Suspension arm and gear housing in one, this part carries a floor robot's left drive wheel through hair, dust and damp. From the axle (x rearward, y up, z outward from the motor's face) it holds a 6 × 13 × 5 mm bearing at z −3 to 2; 2 mm gear pins at (−19.6, 5.3) and (−39.2, 10.5); and a motor at (−58.8, 15.8) with a 10 mm boss and two M2.5 holes 16 mm apart, across the gear line. Gears up to 33.2 mm in diameter fill z 2.4 to 17.5. It swings on a 4 mm pin at (−66, −15), between well walls at z −40 and 21.8. A spring pulls 10 N rearward at (−52, 36.5), and a roof at y 22, from x −1.5 rearward, ends the upward swing. The wheel carries 20 N and up to 1 N·m. 300,000 a year.

Bearing, gear pins, motor and pivot must keep their distances under load, so one stiff moulding holds them all. PA6-GF30 gives the stiffness, and moulding forms every seat in one shot.

- **Cup:** 18 mm deep with 2 mm walls and 1° of draft, open outward for a cover. Its inner radius of 18.5 mm at the rim leaves at least 1.6 mm round the largest gears, draft included.
- **Gear pins:** pressed into blind holes, so they can't work out through the floor.
- **Pivot:** a tube reaches 39.5 mm inboard, to 0.5 mm from the well wall, and keeps the arm from sliding inboard; a boss on the cover, 0.4 mm from the other wall, stops it outboard. The pin is gripped only near the cup.
- **Spring:** a 3 mm thick hook stands 51.5 mm above the pivot. It presses the wheel down with 10 × 51.5/66 = 7.8 N.
- **Stop:** a flat-topped lug above the axle meets the roof.

The model, in build123d:

```python
"""Left wheel case."""

import math
from functools import cache
from build123d import *

def polar(radius, angle, about=(0, 0)):
    return about[0] + radius * math.cos(math.radians(angle)), about[1] + radius * math.sin(math.radians(angle))


def rise(run, angle):
    return run * math.tan(math.radians(angle))


DRAFT, BOSS_DRAFT, CASE_DRAFT = 0.6, 1, 1
WALL = 2
PRESS, PIN_PRESS = 0.05, 0.02           # taken off a plastic bore that grips; off a metal one, or one that grips a thin pin
LARGE = dict(boss=6.4, pilot=2.3, hole=3.2, deep=9)         # tapping screw 2.9 x 9.5
SMALL = dict(boss=5.2, pilot=1.7, hole=2.4, deep=6.5)       # tapping screw 2.2 x 6.5
EAR_SINK = 2
EAR_OUT = 4
PINION = 12
COARSE = dict(module=0.7, teeth=46, wheel=4, pinion=5.5)
GEAR_PIN = 2
PIN_FLOOR = 0.9
COARSE_STEP = COARSE["module"] * (COARSE["teeth"] + PINION) / 2
TYRE_D = 70
WHEEL_CASE_X, WHEEL_CASE_H, WHEEL_TRAIN = 128, 18, 165
WHEEL_AXES = [polar(k * COARSE_STEP, WHEEL_TRAIN) for k in (1, 2, 3)]
WHEEL_LEVELS = dict(output=12.5, second=7.5, first=2.5, pinion=2.4)
WHEEL_RADII = (20.5, 15)
WHEEL_EARS = [polar(WHEEL_RADII[1] + EAR_OUT, 110, WHEEL_AXES[2]), polar(WHEEL_RADII[0] + EAR_OUT, -10), (-47, -12)]
PIVOT_Y = -66
PIVOT_Z = 20
PIVOT_D = 4
RISE_STOP_Z = 57
WELL_X = (88, 149.8)
SPRING_Z = 71.5
SPRING_Y = (-52, 24)


def disc(d, at=(0, 0)):
    return Face(Wire.make_circle(d / 2, Plane(origin=(*at, 0))))


def discs(d, places):
    return [disc(d, at) for at in places]


def outline(*corners):
    """Straight sides through corners (x, y), or (x, y, radius) where one is rounded."""
    face = Face(Wire.make_polygon([c[:2] for c in corners]))
    for corner in (c for c in corners if len(c) > 2 and c[2]):
        face = face.fillet_2d(corner[2], [face.vertices().sort_by_distance(corner[:2])[0]])
    return face if face.normal_at().Z > 0 else -face


def rect(xs, ys, r=0):
    return outline((xs[0], ys[0], r), (xs[1], ys[0], r), (xs[1], ys[1], r), (xs[0], ys[1], r))


def hull(*circles):
    """A band drawn tight round circles (centre, radius), given anticlockwise."""
    ring = list(zip(circles, circles[1:] + circles[:1]))
    ways = [math.degrees(math.atan2(b[1] - a[1], b[0] - a[0]) - math.acos((r - s) / math.dist(a, b))) for (a, r), (b, s) in ring]
    edges = []
    for ((a, r), (b, s)), before, way in zip(ring, ways[-1:] + ways, ways):
        turn = (way - before) % 360
        if 0.01 < turn < 359.99:
            edges.append(Edge.make_three_point_arc(*(polar(r, before + turn * k / 2, a) for k in range(3))))
        edges.append(Edge.make_line(polar(r, way, a), polar(s, way, b)))
    return Face(Wire(edges))


def slot(a, b, w):
    return hull((a, w / 2), (b, w / 2))


def drawn(sketch, start, end, along="Z", draft=DRAFT):
    plane, sense = {"X": (Plane.YZ, 1), "Y": (Plane.XZ, -1), "Z": (Plane.XY, 1)}[along]
    base, way = plane.offset(sense * start), plane.z_dir * math.copysign(1, sense * (end - start))
    solids = []
    for face in (f for s in (sketch if isinstance(sketch, list) else [sketch]) for f in s.faces()):
        prism = extrude(base * face, abs(end - start), dir=way, mode=Mode.PRIVATE).solid()
        walls = [f for f in prism.faces() if abs(f.normal_at().dot(way)) < 0.5]
        solids.append(prism.draft(walls, Plane(base.origin, z_dir=way), draft) if draft else prism)
    return solids


def pad(sketch, start, end, along="Z", draft=DRAFT):
    add(drawn(sketch, start, end, along, draft))


def pocket(sketch, start, end, along="Z", draft=DRAFT):
    add(drawn(sketch, start, end, along, draft), mode=Mode.SUBTRACT)


def plate(sketch, start, end, along="Z"):
    pad(sketch, start, end, along, 0)


def pierce(sketch, start, end, along="Z"):
    pocket(sketch, start, end, along, 0)


def lead_in(d, places, mouth, way, size=0.4):
    """A chamfer at the mouth of bores that run from there `way` along Z."""
    pocket(discs(d + 2 * size, places), mouth, mouth + way * (size + 0.1), draft=45)


def bosses(places, start, end, screw=LARGE, along="Z"):
    """Screw bosses with their pilot holes, sized at the seat."""
    pad(discs(screw["boss"] + 2 * rise(abs(end - start), BOSS_DRAFT), places), start, end, along, BOSS_DRAFT)
    pocket(discs(screw["pilot"], places), end, end - math.copysign(screw["deep"], end - start), along, 0.5)


def case_ears(ears, rim, inward):
    """Screw bosses beside a gear case, each tied to the wall by a web."""
    seat = rim - EAR_SINK
    pad([slot(at, polar(2.8, a, at), SMALL["boss"]) for at, a in zip(ears, inward)], seat, seat - 7)
    pierce(discs(SMALL["pilot"], ears), seat, seat - 7)


def motor_holes(at, heading, pitch):
    return [polar(pitch / 2, heading + a, at) for a in (90, -90)]


WHEEL_PIVOT = (PIVOT_Y, PIVOT_Z - TYRE_D / 2)
WHEEL_MOTOR_SCREWS = motor_holes(WHEEL_AXES[2], WHEEL_TRAIN, 16)


def wheel_case_outline(less=0.0):
    return hull(((0, 0), WHEEL_RADII[0] - less), (WHEEL_AXES[1], WHEEL_RADII[0] - less), (WHEEL_AXES[2], WHEEL_RADII[1] - less), (WHEEL_PIVOT, 5.5 - less))


@cache
def make_left_wheel_case():
    rim, hook, high = WHEEL_CASE_H, SPRING_Y[0], SPRING_Z - TYRE_D / 2
    with BuildPart() as case:
        pad(wheel_case_outline(), rim, 0, draft=CASE_DRAFT)
        case_ears(WHEEL_EARS[:2], rim, (290, 170))
        plate(outline((hook - 3.5, 27), (hook + 3, 27), (hook, high - 4), (hook, high + 4), (hook - 6, high + 4), (hook - 6, high + 1.5), (hook - 3.5, high + 1.5)), rim - 3, rim)
        plate(rect((0, 8), (18, RISE_STOP_Z - TYRE_D / 2)), rim - 3, rim)       # meets the well's roof
        pocket(wheel_case_outline(WALL), rim, WALL, draft=CASE_DRAFT)
        bosses(WHEEL_EARS[2:], WALL, rim - EAR_SINK, SMALL)
        pad(disc(17), 0, -3)
        pad(disc(17), WALL, WALL + 2)
        pierce(disc(13 - PRESS), -3, WALL)      # bearing 686
        pad(disc(5.6, WHEEL_AXES[0]), WALL, WHEEL_LEVELS["second"] - 0.1)
        plate(disc(5, WHEEL_AXES[1]), WALL, WHEEL_LEVELS["first"] - 0.1)
        inboard = WELL_X[0] + 0.5 - WHEEL_CASE_X
        pad(disc(9.6, WHEEL_PIVOT), 0, inboard)
        pocket(disc(6, WHEEL_PIVOT), inboard, -5)
        pierce([disc(9), disc(10.1, WHEEL_AXES[2]), *discs(2.8, WHEEL_MOTOR_SCREWS), disc(PIVOT_D - PRESS, WHEEL_PIVOT)], -8, rim)
        lead_in(PIVOT_D, [WHEEL_PIVOT], WALL, -1)
        pierce(discs(GEAR_PIN - PIN_PRESS, WHEEL_AXES[:2]), PIN_FLOOR, rim)
        lead_in(13, [(0, 0)], -3, 1)
        lead_in(10.1, WHEEL_AXES[2:], 0, 1)
    return case.part


result = make_left_wheel_case()
```
